A rover's three posts need a plate across their tops that ties them together and carries a 1 kg payload and an inertial unit. Take x forward and y left from the rover's middle. The posts are 25 mm channels with 2 mm walls. Two have their webs outboard at y = ±130, centred on x = −97.5; the third has its web forward at x = 44, on the centre line. All are open toward the middle. Each web has 3.4 mm holes 9 and 16 mm below the top. The inertial unit takes M2.5 screws at x = −84, y = −61 and −93. A hand may press 200 N at x = −64, y = 2, or push 82 N sideways there. An emergency stop behind x = −150 must stay open from above. Twenty are built a year, for indoor use.

Three supports suggest a triangle, which leaves out the front corners that nothing holds up. The plate is 2 mm 5052-H32, laser-cut, and spans 154 × 256 mm over its tabs. It ends at x = −112, well clear of the stop.

At each post a 19 mm wide tab bends down inside the channel and lies against the web. Its M3 self-clinching nuts let the screws go in from outside. The tabs also pass the sideways push to the posts. The plate itself rests on the channels' edges, so a pressing hand's weight goes straight into the posts. The screws only hold the tabs down as the plate sags and tips over those edges.

Under 200 N, each rear post takes about 74 N. At 105 mm from the centre line that is 7.7 N m, or 75 MPa averaged over the plate's 103 mm³, against a yield of roughly 190. The peak under the palm is higher and should be tested. Two more clinch holes take the inertial unit.

CAD program (CadQuery, mm):

```python
"""Top plate. A triangle that lies on the posts, with a tab bent down inside each. Z = 0 is its underside."""

import cadquery as cq

SHEET, PLATE = 2, 3
BEND_R = {SHEET: 2, PLATE: 4}
CLINCH = {2.5: (4.2, 6.3, 1.5), 3: (4.2, 6.3, 1.5), 4: (5.4, 7.9, 2)}  # hole, body, height of self-clinching nuts
TYRE_D = 146
AXLE_Z = TYRE_D / 2
BODY_W, BODY_H = 260, 58
DECK_Z = AXLE_Z + BODY_H / 2
POST, POST_WALL, POST_L = 25, 2, 199
REAR_POST_X, FRONT_POST_X = -97.5, 44  # the middle of the rear posts; the face of the front post
TOP_Z = DECK_Z + POST_L
TAB_W, TAB_L, TAB_SCREW_Z = 19, 23, (292, 285)
TOP_REAR_X, TOP_CORNER, TOP_NOSE = -112, (REAR_POST_X + TAB_W / 2, 120), (29, 14)  # the slanted edges run into the rear tabs without a notch
IMU_AT = (-77, -77)
IMU_SCREWS = [(-7, -16), (-7, 16)]

POSTS = [((REAR_POST_X, -BODY_W / 2), 0), ((REAR_POST_X, BODY_W / 2), 180), ((FRONT_POST_X, 0), 90)]  # place, turn about Z

(corner_x, corner_y), (nose_x, nose_y) = TOP_CORNER, TOP_NOSE
bend_y, bend_z = POST_WALL + SHEET + BEND_R[SHEET], -BEND_R[SHEET]  # the centre of the bend

tab = (
    cq.Workplane("YZ")
    .moveTo(POST, SHEET)
    .lineTo(bend_y, SHEET)
    .tangentArcPoint((POST_WALL, bend_z), relative=False)
    .lineTo(POST_WALL, SHEET - TAB_L)
    .lineTo(POST_WALL + SHEET, SHEET - TAB_L)
    .lineTo(POST_WALL + SHEET, bend_z)
    .tangentArcPoint((bend_y, 0), relative=False)
    .lineTo(POST, 0)
    .close()
    .extrude(TAB_W / 2, both=True)
    .faces("<Z")
    .edges("|Y")
    .fillet(3)
)
tab = tab.cut(
    cq.Workplane("XZ")
    .pushPoints([(0, z - TOP_Z) for z in TAB_SCREW_Z])
    .circle(CLINCH[3][0] / 2)
    .extrude(-POST)
)

plate = (
    cq.Workplane("XY")
    .polyline([
        (TOP_REAR_X, -corner_y), (corner_x, -corner_y), (nose_x, -nose_y),
        (nose_x, nose_y), (corner_x, corner_y), (TOP_REAR_X, corner_y),
    ])
    .close()
    .pushPoints([(IMU_AT[0] + x, IMU_AT[1] + y) for x, y in IMU_SCREWS])
    .circle(CLINCH[2.5][0] / 2)
    .extrude(SHEET)
    .edges("|Z and <X")
    .fillet(2)
)
for (x, y), angle in POSTS:
    plate = plate.union(tab.rotate((0, 0, 0), (0, 0, 1), angle).translate((x, y, 0)))

result = plate
```
